A runner gripper hangs from the open lower end of a robot's vertical tube, and this piece joins the two, 300 a year. From the centre of the tube's end, the tube is 50 x 30 mm outside, its cavity spans x ±19 and y −11 to 7 with an extrusion's tolerance, and its −x wall has two 5.5 mm holes at y −2, 5 and 15 mm up; the gripper's 47 mm tall post has two 5.5 mm holes at (27, 0) and (27, 12), over M5 threads 11 deep in the cylinder below. A bulkhead connector, M8 x 1 and 10 mm across flats, must be reachable beside the tube, nothing may stand more than 5 mm past the tube's −x face, where another arm passes, and an emergency stop pulls down with about 60 N.

The load is small; the fit inside an extruded tube is the harder part. I mill the piece from one block of 6061-T6 and anodise it.

A 22 mm high spigot enters the tube. Two M5 screws through the tube's wall draw it against that wall, so the joint has no play there. The other sides have 0.3 to 0.6 mm of room for the extrusion's tolerance.

Below it is a plate 11 mm thick. The gripper's screws sit partly under the tube's wall, so their heads are sunk 5.5 mm and the tube can seat flat. M5 x 60 screws then reach 7.5 mm into the cylinder's threads.

The connector goes at (−18, 22), clear of the tube's rear face at y 15. The plate's −x edge is flush with the tube.

The model, in CadQuery:

```python
"""Gripper adapter."""

import cadquery as cq

PITCH = {5: 0.8}
CLEAR = {5: 5.5}
SPOT = {5: 9.5}  # counterbores for ISO 4762 heads
LEAD_IN = 0.4
TUBE_VOID = ((-19, 19), (-11, 7))
SPIGOT_H = 22
SPIGOT_SCREWS = (5, 15)
ADAPTER_T = 11
COUPLERS = {"runner": (-18, 22)}
GRIPPER_AT = (21, 6)
GRIPPER_SCREWS = (6, (-6, 6))


def block(x, y, z, radius):
    return (
        cq.Workplane("XY", origin=(x[0], y[0], z[0]))
        .box(x[1] - x[0], y[1] - y[0], z[1] - z[0], centered=False)
        .edges("|Z")
        .fillet(radius)
    )


def spigot():
    """The plug that goes into the inner tube; two screws draw it against one wall, and the others have room for the extrusion's tolerance."""
    (x0, x1), (y0, y1) = TUBE_VOID
    plug = block((x0, x1 - 0.6), (y0 + 0.3, y1 - 0.3), (0, SPIGOT_H), 3)
    plug = plug.faces(">Z").edges().chamfer(2 * LEAD_IN)
    # Blind threads; the tap drill goes three pitches deeper.
    return (
        plug.copyWorkplane(cq.Workplane("ZY", origin=(x0, (y0 + y1) / 2, 0)))
        .pushPoints([(z, 0) for z in SPIGOT_SCREWS])
        .cboreHole(round(5 - PITCH[5], 1), 5, 12, 12 + 3 * PITCH[5])
    )


adapter = block((-25, 43), (-18, 29), (-ADAPTER_T, 0), 2).union(spigot())
adapter = (
    adapter.copyWorkplane(cq.Workplane("XY"))
    .pushPoints([COUPLERS["runner"]])
    .hole(8, ADAPTER_T)  # M8 x 1
)
adapter = (
    adapter.copyWorkplane(cq.Workplane("XY"))
    .pushPoints([(GRIPPER_AT[0] + GRIPPER_SCREWS[0], GRIPPER_AT[1] + y) for y in GRIPPER_SCREWS[1]])
    .cboreHole(CLEAR[5], SPOT[5], 5.5, ADAPTER_T)
)

result = adapter
```
